- Covers the card and wiring at the open end of a snake robot's last body; it need not seal.
- Datum: the body's axis, X toward the motor.
- Barrel: slides over the plate at assembly; smallest bore 56.0 mm.
- Motor: 21.8 mm diameter, centred at X 15, passes through the plate.
- Support: a printed card carrier behind the plate, with 1.7 mm pilot holes for 2.2 mm screws at (±5, 24).
- The motor's ribbon lead crosses the plate at (0, 15.5), in a bought oval grommet for a 14 × 6 mm slot in 2 mm sheet.
- No load but handling. Dry indoor air; keep it light.
- 5 a year, without special tooling.

Five flat covers a year call for a laser and no tool. The grommet settles the thickness at 2 mm, and 5052-H32 sheet is light and needs no finish indoors. Holes are cut first and the outline last, so the blank stays put; tumbling takes the edges off.

The disc is 55.6 mm across, so the barrel passes over it with 0.2 mm all round. The motor's hole is 22.5 mm, 0.35 mm clear of the motor. It leaves a rim of 1.55 mm at its outer side, enough for a plate that carries nothing.

Two 2.4 mm holes take the screws into the carrier, and the 14 × 6 mm slot takes the grommet that keeps the ribbon off the cut edge. Three more round openings, of 13, 9 and 6 mm, go through the free area.

The model, in OpenSCAD:

```openscad
// End plate. Lies deep in the open barrel of the last body, on its card carrier and round its motor.

$fn = 96;

spur_m = 0.5;
motor_pinion_z = 15;  // teeth of the gear pair that sets the motor's distance from the axis
gear_z = 45;
motor_x = spur_m * (motor_pinion_z + gear_z) / 2;
tapping_clear = 2.4;
plate_d = 55.6;
plate_t = 2;
motor_hole_d = 22.5;
plate_screws = [[-5, 24], [5, 24]];  // over the pilot holes in the card carrier
plate_windows = [[-15, 0, 13], [-5, -17, 9], [8, -19, 6]];  // x, y and size of the end plate's holes
ribbon_slot = [14, 6];
ribbon_y = 15.5;

module slot(size) {
    hull()
        for (side = [-1, 1])
            translate([side * (size[0] - size[1]) / 2, 0])
                circle(d = size[1]);
}

module end_plate_outline() {
    difference() {
        circle(d = plate_d);
        translate([motor_x, 0])
            circle(d = motor_hole_d);
        translate([0, ribbon_y])
            slot(ribbon_slot);
        for (p = plate_screws)
            translate(p)
                circle(d = tapping_clear);
        for (w = plate_windows)
            translate([w[0], w[1]])
                circle(d = w[2]);
    }
}

linear_extrude(height = plate_t)
    end_plate_outline();
```
